To feel a child's hand on its head, a toy dog needs an electrode on the inside of its domed ABS crown, where the plastic is 2.5 to 2.9 mm thick. Taking the head's front seam as datum, the free patch runs from 2 mm to 20 mm behind it, where the microphone's housing begins, and is 18 mm wide between two screw bosses; one thin wire is soldered on, the electrode must stay put without screws, and it carries no load. The maker builds 200,000 dogs a year by hand.

The electrode senses by capacitance, so it needs area close to the skin and nothing else. I use self-adhesive copper foil, 0.1 mm thick: it bends to the dome, sticks without a fastening and takes solder.

It is 15 mm wide and 14 mm long, from 4 to 18 mm behind the seam. That leaves 1.5 to 2 mm of the free patch on every side, enough for placing it by hand.

Under the thickest plastic, a hand that covers it makes about 8.85 × 2.8 × 0.000202 / 0.0029 = 1.7 pF. Whether the input tells that from the wire's own capacitance has to be tested.

The corners are rounded to 3 mm, because sharp corners of a foil lift first. The blank is flat and is cut from strip with a die.

CAD program (FreeCAD, mm):

```python
"""Touch foil, bent as it lies in the head: the seam is z = 0, z runs forward and y up."""

import math
import FreeCAD as App
import Part
from FreeCAD import Vector

WALL = 1.6
HEAD_SEAM = (0, 35.5, 2, 78.3, 29, 2.3, 2.6)
SKULL_ROWS = (HEAD_SEAM, (-6, 35.3, 2.2, 78, 29, 2.3, 2.6), (-24, 30, 8, 73.5, 31, 2, 2.4), (-34.5, 20.5, 20, 61.5, 36.5, 2, 2.1), (-38.3, 10, 34, 51, 42, 2, 2))
CROWN_Y = 61.5
FOIL_SIZE = (15, 14)
FOIL_Z = -11
FOIL_THICK = 0.1


def inset(rows, wall, outward):
    """The rows of the surface that lies wall inside these. outward: the way in which each size grows."""
    start, end = rows[0][0], rows[-1][0]
    way, moved = math.copysign(1, end - start), []
    for k, row in enumerate(rows):
        along = (row[0] - start) / (end - start)
        shift = -wall * along
        before, after = rows[max(k - 1, 0)], rows[min(k + 1, len(rows) - 1)]
        sizes = list(row)
        sizes[0] += way * shift
        for i, sign in enumerate(outward, 1):
            flare = sign * (after[i] - before[i]) / abs(after[0] - before[0])
            sizes[i] -= sign * (wall * math.hypot(1, flare) - shift * flare)
        moved.append(sizes)
    return moved


def faired(rows):
    """Rows along the cubic B-spline that has these as its control points, closest at its ends. The round end stops just short of its tip."""
    spans = len(rows) - 3
    knots = [0] * 3 + list(range(spans + 1)) + [spans] * 3
    last, count, fine = spans - 0.04, max(3 * spans, 8), []
    for t in (last * (0.2 * k / count + 0.8 * math.sin(math.pi * k / count / 2) ** 2) for k in range(count + 1)):
        span = min(int(t), spans - 1)
        points = list(rows[span:span + 4])
        for level in (1, 2, 3):
            for j in range(3, level - 1, -1):
                share = (t - knots[span + j]) / (knots[span + j + 4 - level] - knots[span + j])
                points[j] = [a + (b - a) * share for a, b in zip(points[j - 1], points[j])]
        fine.append(points[3])
    return fine


def oval(angle, full):
    """A point of the unit superellipse."""
    c, s = math.cos(math.radians(angle)), math.sin(math.radians(angle))
    r = (abs(c) ** full + abs(s) ** full) ** (-1 / full)
    return r * c, r * s


def ring(z, half, y0, y1, mid, above, below):
    """A closed section across z."""
    count, points = 32, []
    for angle in (360 * k / count for k in range(count)):
        c, s = oval(angle - 90, above if 90 < angle < 270 else below)
        points.append(Vector(half * c, mid + s * (y1 - mid if s > 0 else mid - y0), z))
    curve = Part.BSplineCurve()
    curve.interpolate(Points=points, PeriodicFlag=True, Parameters=[float(k) for k in range(count + 1)])
    return Part.Wire([curve.toShape()])


def skull(wall=0):
    """The bare head behind its seam: a domed solid lofted along z, cut square at its first row."""
    rows = inset(SKULL_ROWS, wall, (1, -1, 1))
    z, _, _, _, mid, *full = rows[-1]
    rows.append([z, 0, mid, mid, mid, *full])
    return Part.makeLoft([ring(*row) for row in faired(rows)], True, False, False, 8)


def layer(outer, inner, outline):
    """What lies between two nested bodies, within a prism."""
    return outer.common(outline).cut(inner)


width, length = FOIL_SIZE
outline = Part.makeBox(width, 20, length, Vector(-width / 2, CROWN_Y, FOIL_Z - length / 2))
outline = outline.makeFillet(3, [e for e in outline.Edges if e.BoundBox.YLength > 19])

result = layer(skull(WALL + 0.03), skull(WALL + 0.03 + FOIL_THICK), outline)
Part.show(result)
```
